In a robot's elbow, this part joins a servo motor to a cycloidal reducer and shuts the reducer's grease in. Take the back of the reducer's flange as zero, positive towards the motor. The flange is 133 mm across with sixteen M5 holes on a 123 circle, and a 113 mm spigot with an O-ring stands 8 mm beyond it. The elbow's barrel is 139 mm wide up to a shoulder at 14 mm, which has the M5 threads; from there to 36 mm its bore is 112 mm. The motor's 80 mm square face lies at 36 mm, with a pilot of 70 × 3 and four M6 screws on a 90 circle. A gear shank of 30 mm runs through the middle with a 30 × 42 × 7 lip seal. The reducer's case reacts up to 612 N m, and grease must be filled from the motor's side. 400 a year.

Reducer, seal, motor and elbow must all share one axis, so I make every seat in one turned piece of 6061-T6. A flange 137 mm across and 14 mm thick is clamped between reducer and elbow by the sixteen M5 screws. At 6.5 kN each and friction 0.12 they hold about 770 N m by grip alone, against 612. Behind the flange a 22 mm long spigot, 0.12 mm under size, centres the part in the elbow.

From the reducer's side the inside steps down from a 113 mm recess, 9 mm deep for the spigot and its O-ring, to a 34 mm hole round the shank. Then come the 42 mm seal seat and the 70 mm motor pilot.

The motor's M6 threads are blind, so no grease creeps out along them. One more M6 hole, 46 mm from the axis and just clear of the motor, does go through: it is the filling port, closed by a plug.

The part in build123d (millimetres):

```python
"""J3 motor adapter."""

import math
from functools import cache
from typing import NamedTuple
from build123d import *

PITCH = {3: 0.5, 4: 0.7, 5: 0.8, 6: 1, 8: 1.25, 10: 1.5, 16: 2}
CLEARANCE = {3: 3.4, 4: 4.5, 5: 5.5, 6: 6.6, 8: 9, 10: 11}
CAP_HEAD = {3: (5.5, 2.5), 4: (7, 3), 5: (8.5, 4), 6: (10, 5), 8: (13, 6), 10: (16, 8), 16: (24, 14)}  # ISO 4762: head, key
BUTTON_HEAD = {3: (5.7, 2), 4: (7.6, 2.5), 5: (9.5, 3), 6: (10.5, 4), 8: (14, 5)}  # ISO 7380: head, key
SEAL_WASHER = (10, 6.2, 1)  # DIN 7603, under M6 heads that hold grease in
STOCK = 2.5  # on cast faces that are machined
LEAD = 0.5  # lead-in chamfer of seats and spigots
WIDE_PLAY = 0.12
CUT = Mode.SUBTRACT


def down(z, x=0, y=0):
    return Plane((x, y, z), (1, 0, 0), (0, 0, -1))


def far(y, x=0, z=0):
    return Plane((x, y, z), (1, 0, 0), (0, 1, 0))


def flipped(at, z=0):
    return Plane(at.origin + at.z_dir * z, at.x_dir, -at.z_dir)


def polar(r, angle):
    return r * math.cos(math.radians(angle)), r * math.sin(math.radians(angle))


def circle_of(pcd, count, first=0):
    return [polar(pcd / 2, first + 360 * k / count) for k in range(count)]


def hexagon(flats):
    return circle_of(flats / math.cos(math.pi / 6), 6)


def outline(points, at=Plane.XY):
    """A sketch through corners (x, y) or (x, y, radius)."""
    with BuildSketch(at) as sketch:
        ring = list(points)
        if sum(a[0] * b[1] - b[0] * a[1] for a, b in zip(ring, ring[1:] + ring[:1])) < 0:
            ring.reverse()
        with BuildLine():
            turns = []
            for before, here, after in zip(ring[-1:] + ring[:-1], ring, ring[1:] + ring[:1]):
                p, r = Vector(here[:2]), sum(here[2:])
                a, b = (Vector(before[:2]) - p).normalized(), (Vector(after[:2]) - p).normalized()
                half = math.radians(a.get_angle(b)) / 2
                turns.append((p + a * r / math.tan(half), p + (a + b).normalized() * (r / math.sin(half) - r), p + b * r / math.tan(half)) if r else (p,))
            edges = []
            for turn, following in zip(turns, turns[1:] + turns[:1]):
                edges += [Edge.make_three_point_arc(*turn)] if len(turn) == 3 else []
                edges += [Edge.make_line(turn[-1], following[0])] if (turn[-1] - following[0]).length > 1e-6 else []
            add(edges)
        make_face()
    return sketch.sketch


def turned(profile, at=Plane.XY, mode=Mode.ADD):
    """Revolves a profile of (radius, z) about the plane's normal."""
    revolve(outline(profile, Plane(at.origin, at.x_dir, -at.y_dir)), Axis(at.origin, at.z_dir), mode=mode)


def prism(points, z0, z1, at=Plane.XY, mode=Mode.ADD):
    extrude(outline(points, at.offset(z0)), z1 - z0, dir=at.z_dir, mode=mode)


def rods(spots, d, z0, z1, at=Plane.XY, mode=Mode.ADD):
    with Locations(*[at.location * Pos(x, y, (z0 + z1) / 2) for x, y in spots]):
        Cylinder(d / 2, abs(z1 - z0), mode=mode)


class Holes(NamedTuple):
    """Holes drilled down from the plane; tapped to the depth thread, or reamed."""
    name: str
    at: Plane
    spots: list
    d: float
    depth: float
    thread: float = 0
    reamed: bool = False
    point: float = 140

    @property
    def drill(self):
        return {8: 6.8}.get(self.d, self.d - PITCH[self.d]) if self.thread else self.d

    def cut(self):
        r, core = self.d / 2, self.drill / 2
        step = [(r, -self.thread), (core, -self.thread)] if self.thread else []
        with BuildPart() as hole:
            turned([(0, 0.5), (r, 0.5), *step, (core, -self.depth), (0, -self.depth - core / math.tan(math.radians(self.point / 2)))])
        with Locations(*[self.at.location * Pos(x, y) for x, y in self.spots]):
            add(hole.part, mode=CUT)


class Sinks(NamedTuple):
    """Flat-bottomed counterbores: their floor is the plane."""
    name: str
    at: Plane
    spots: list
    d: float
    height: float

    def cut(self):
        rods(self.spots, self.d, 0, self.height, self.at, CUT)


class Screws(NamedTuple):
    """A group of screws: their heads bear on the plane, and they pass grip before their thread."""
    name: str
    at: Plane
    spots: list
    m: int
    length: float
    grip: float
    standard: str = "ISO4762"

    def seen_from(self, frame):
        return self._replace(at=Plane(frame.inverse() * self.at.location))

    def clear(self, depth=None):
        return Holes(self.name, self.at, self.spots, CLEARANCE[self.m], (depth or self.grip) + 0.5)

    def clear_from_behind(self):
        return Holes(self.name, flipped(self.at, -self.grip), [(x, -y) for x, y in self.spots], CLEARANCE[self.m], self.grip + STOCK)

    def tapped(self, through=0):
        thread = math.ceil(max(self.length - self.grip, through) + 2 * PITCH[self.m])
        return Holes(self.name, self.seat, self.spots, self.m, thread + math.ceil(2 * PITCH[self.m]), thread)

    def sunk(self, height, d=None):
        return Sinks(self.name, self.at, self.spots, d or CAP_HEAD[self.m][0] + 1, height)

    @property
    def seat(self):
        return self.at.offset(-self.grip)

    def drill(self, d, z0, z1):
        rods(self.spots, d, -z1, -z0, self.at, CUT)

    def thread_holes(self):
        """The plain tapped holes of a bought unit."""
        self.drill(self.m, self.grip, self.length + 2 * PITCH[self.m])

    def threads(self):
        point = lambda x, y, z: list(self.at.from_local_coords((x, y, -z)))
        return [{"male": False, "d": self.m, "pitch": PITCH[self.m], "from": point(x, y, self.grip), "to": point(x, y, self.length + 2 * PITCH[self.m])} for x, y in self.spots]

    def placed(self, frame=Location()):
        return [frame * self.at.location * Pos(x, y) * make_screw(self.standard, self.m, self.length) for x, y in self.spots]

    @property
    def copies(self):
        return [f"{self.name}-{k + 1}" for k in range(len(self.spots))]


def grease_plug(name, seat, *spots):
    return Screws(name, seat.offset(SEAL_WASHER[2]), list(spots), 6, 10, SEAL_WASHER[2], "ISO7380")


def machine(cuts):
    for feature in cuts:
        feature.cut()


class Turned(NamedTuple):
    """Steps of (diameter, z where it ends) from z = 0, outside and inside; every outer corner has a lead-in chamfer."""
    outside: list
    inside: list
    cuts: list = []

    @staticmethod
    def side(steps, way):
        points, start = [], 0
        for k, (d, end) in enumerate(steps):
            for z, along, n in ((start, 1, k - 1), (end, -1, k + 1)):
                stands = not 0 <= n < len(steps) or way * (d - steps[n][0]) > 3 * LEAD
                c = min(LEAD, round((end - start) / 4, 1))
                points += [(d / 2 - way * c, z), (d / 2, z + along * c)][::along] if stands and d and c > 0.2 else [(d / 2, z)]
            start = end
        return points

    def build(self):
        with BuildPart() as piece:
            turned(self.side(self.outside, 1) + self.side(self.inside, -1)[::-1])
            machine(self.cuts)
        return piece.part


class Servo(NamedTuple):
    """AC servo motor with brake and encoder: flange face on z = 0, shaft toward +z, leads on the +x side."""
    frame: float
    pilot: float
    pilot_height: float
    pcd: float
    m: int
    flange: float
    length: float
    shaft: float
    shaft_length: float
    end_screw: int
    keyed: bool
    watts: int
    grams: int
    stator: tuple = (0.8, 0.5)  # outside and bore, as shares of the frame
    seal: tuple = ()  # lip seal in its pilot: shaft, outside, width

    @property
    def room(self):
        return round(self.stator[0] * self.frame)

    @property
    def bore(self):
        return round(self.stator[1] * self.frame)

    def at(self, share):
        return -round(self.length * share)

    def screws(self, name, face, length):
        return Screws(name, flipped(face, -self.flange), circle_of(self.pcd, 4, 45), self.m, length, self.flange)


SERVO_80 = Servo(80, 70, 3, 90, 6, 8, 156, 19, 35, 6, True, 1000, 4400, (0.9, 0.6))  # ten poles on a wide rotor, as it runs shut in the barrel


class Cycloidal(NamedTuple):
    """RV reducer: the carrier's face on z = 0, the motor toward +z."""
    hub: float
    body: float
    flange: float
    flange_from: float
    flange_to: float
    length: float
    bore: float
    case_pcd: float
    case_m: int
    cranks: list
    crank: float
    spur: float
    spur_z: float
    posts: list
    post: float
    lead: float = 0  # the case's spigot stands so far beyond the carrier
    drain: list = []  # grease ways through the carrier's face


RV_J3 = Cycloidal(94, 113, 133, 36, 54, 62, 32, 123, 5, circle_of(51, 2), 10, 32, 2, circle_of(62, 2, 90), 20)
INPUT_SHANK = 30  # seal land of the J2 and J3 input gears
INPUT_SEAL = (INPUT_SHANK, 42, 7)
ARM_SEAT = -66
J3_UNIT = far(ARM_SEAT)
J3_MOTOR_Y = 24
J3_SPIGOT = 112
J3_ADAPTER_D = 137
J3_MOTOR = Plane((0, J3_MOTOR_Y, 0), (0, 0, 1), (0, -1, 0))
J3_CASE_SCREWS = Screws("J3 case screw", flipped(J3_UNIT, RV_J3.flange_from), circle_of(RV_J3.case_pcd, 16, 11.25), RV_J3.case_m, 40, 32)
J3_MOTOR_SCREWS = SERVO_80.screws("J3 motor screw", J3_MOTOR, 20)
J3_PLUG = grease_plug("J3 grease plug", far(J3_MOTOR_Y), (0, 46))
J3_ADAPTER_PLACE = J3_UNIT.offset(RV_J3.flange_to).location
J3_ADAPTER = Turned([(J3_ADAPTER_D, 14), (J3_SPIGOT - WIDE_PLAY, 36)], [(RV_J3.body, 9), (98, 15), (34, 24), (INPUT_SEAL[1], 32), (SERVO_80.pilot, 36)],
                    [Holes("case screw", down(0), J3_CASE_SCREWS.spots, CLEARANCE[RV_J3.case_m], 14.5), J3_MOTOR_SCREWS.seen_from(J3_ADAPTER_PLACE).tapped(),
                     J3_PLUG.seen_from(J3_ADAPTER_PLACE).tapped()._replace(depth=22)])


@cache
def make_screw(standard, m, length):
    head, key = (CAP_HEAD if standard == "ISO4762" else BUTTON_HEAD)[m]
    tip, high = min(0.12 * m, 0.6), m if standard == "ISO4762" else 0.55 * m
    crown = [(head / 2, 0.9 * m), (head / 2 - 0.09 * m, m)] if standard == "ISO4762" else [(head / 2, 0.15 * high), (0.45 * head, 0.45 * high), (0.62 * key, high)]
    with BuildPart() as screw:
        turned([(0, -length), (m / 2 - tip, -length), (m / 2, tip - length), (m / 2, 0), (head / 2, 0), *crown, (0, high)])
        prism(hexagon(key), 0.45 * high, high, mode=CUT)
    return screw.part


result = J3_ADAPTER.build()
```
